A small servo behind a robot's elbow drives a gear that lies well beyond the end of the motor's shaft. This pinion bridges the distance. All lengths start at the motor's flange face.

- Motor shaft: 14 mm, from a shoulder at 4 to its end at 30; 5 × 5 × 20 key, M5 thread in the end.
- Driven gear: module 1.5, 49 teeth, 20°, 60 mm from the shaft, its face from 58 to 69.
- On the driven gear's axis another gear, 67.5 mm across, fills 35 to 46. The pinion must slide past it when the motor is fitted.
- A 20 mm washer, 2 mm thick, and an M5 cap screw are the standard end fixing; neither may stand past the teeth.
- 1.3 N m at peak, reversing, at up to 4,750 rpm, in grease.
- Teeth can be hobbed and hardened here, not ground.
- 400 needed yearly.

The 60 mm centre distance gives 31 teeth, with a 49.5 mm tip circle. Beside the other gear there are 60 − 33.75 = 26.25 mm of radius, so the pinion slides by with 1.5 mm to spare.

The load is small, 56 N at the teeth, but it acts 33.5 mm past the shaft's end. A hub of 26 mm carries it, stiff and still light to spin up. The 14 mm bore runs on to 60.5, where a step takes the washer; a long M5 screw reaches back into the shaft and pulls the whole length against the shoulder. The 22 mm recess is 8.5 mm deep, and washer and head fill 7 of it.

It is turned from 16MnCr5, broached, hobbed and case-hardened, and then its bore is ground. The teeth are cut 0.05 mm thin, since nothing corrects them after hardening.

The model, in CadQuery:

```python
"""J5 pinion."""

import math
import cadquery as cq

LEAD_IN = 0.5
KEY_B, KEY_H, KEY_SEAT = 5, 5, 3  # DIN 6885 A; seat: its depth in the shaft
PRESSURE_ANGLE, BACKLASH = 20, 0.05  # the flanks stay as they are cut, under a thin case, for want of a gear grinder


def gap_half_angle(module, count, radius):
    """Half the angle of the gap between two involute teeth at that radius."""
    pitch, pressure = module * count / 2, math.radians(PRESSURE_ANGLE)
    roll = math.acos(min(1, pitch * math.cos(pressure) / radius))
    return (math.pi * module / 2 + BACKLASH) / (2 * pitch) - (math.tan(pressure) - pressure) + math.tan(roll) - roll


def tip_diameter(module, count):
    return module * (count + 2)


def tooth_gaps(module, count, z0, z1):
    """All gaps of a spur gear that has a tooth on +x."""
    root, tip = module * (count / 2 - 1.25), module * (count / 2 + 1.1)
    foot = module * count / 2 * math.cos(math.radians(PRESSURE_ANGLE))
    middle = (foot + tip) / 2

    def spot(r, side):
        angle = gap_half_angle(module, count, r)
        return (r * math.cos(angle), side * r * math.sin(angle))

    gap = (
        cq.Workplane("XY", origin=(0, 0, z0))
        .moveTo(*spot(root, -1))
        .lineTo(*spot(foot, -1))
        .threePointArc(spot(middle, -1), spot(tip, -1))
        .lineTo(*spot(tip, 1))
        .threePointArc(spot(middle, 1), spot(foot, 1))
        .lineTo(*spot(root, 1))
        .close()
        .extrude(z1 - z0)
        .val()
    )
    return cq.Workplane("XY").polarArray(0, 180 / count, 360, count).eachpoint(lambda loc: gap.moved(loc))


def keyway_top(bore):
    return bore / 2 - KEY_SEAT + KEY_H + 0.3


SHAFT = 14
SHAFT_SHOULDER = 4
PLATE_X = (95, 128)
SPUR_MODULE, ELBOW_FACE = 1.5, 11
MOTOR_TEETH = 31
GEAR_PLANE = 153
PINION_RECESS = 22
HUB = 26

z0 = GEAR_PLANE - PLATE_X[0]
z1 = z0 + ELBOW_FACE
seat_end = z1 - 8.5
hub, tip = HUB / 2, tip_diameter(SPUR_MODULE, MOTOR_TEETH) / 2
bore, recess = SHAFT / 2, PINION_RECESS / 2

# The (radius, z) corners of the stepped outside and bore, with their edges broken
outside = [
    (hub - LEAD_IN, SHAFT_SHOULDER),
    (hub, SHAFT_SHOULDER + LEAD_IN),
    (hub, z0),
    (tip - LEAD_IN, z0),
    (tip, z0 + LEAD_IN),
    (tip, z1 - LEAD_IN),
    (tip - LEAD_IN, z1),
]
inside = [
    (bore + LEAD_IN, SHAFT_SHOULDER),
    (bore, SHAFT_SHOULDER + LEAD_IN),
    (bore, seat_end - LEAD_IN),
    (bore + LEAD_IN, seat_end),
    (recess, seat_end),
    (recess, z1 - LEAD_IN),
    (recess + LEAD_IN, z1),
]

blank = cq.Workplane("XZ").polyline(outside + inside[::-1]).close().revolve(360, (0, 0, 0), (0, 1, 0))

keyway = cq.Workplane("XY", origin=(0, 0, SHAFT_SHOULDER)).box(
    keyway_top(SHAFT), KEY_B, z1 - SHAFT_SHOULDER, centered=(False, True, False)
)

result = blank.cut(tooth_gaps(SPUR_MODULE, MOTOR_TEETH, z0, z1)).cut(keyway)
```
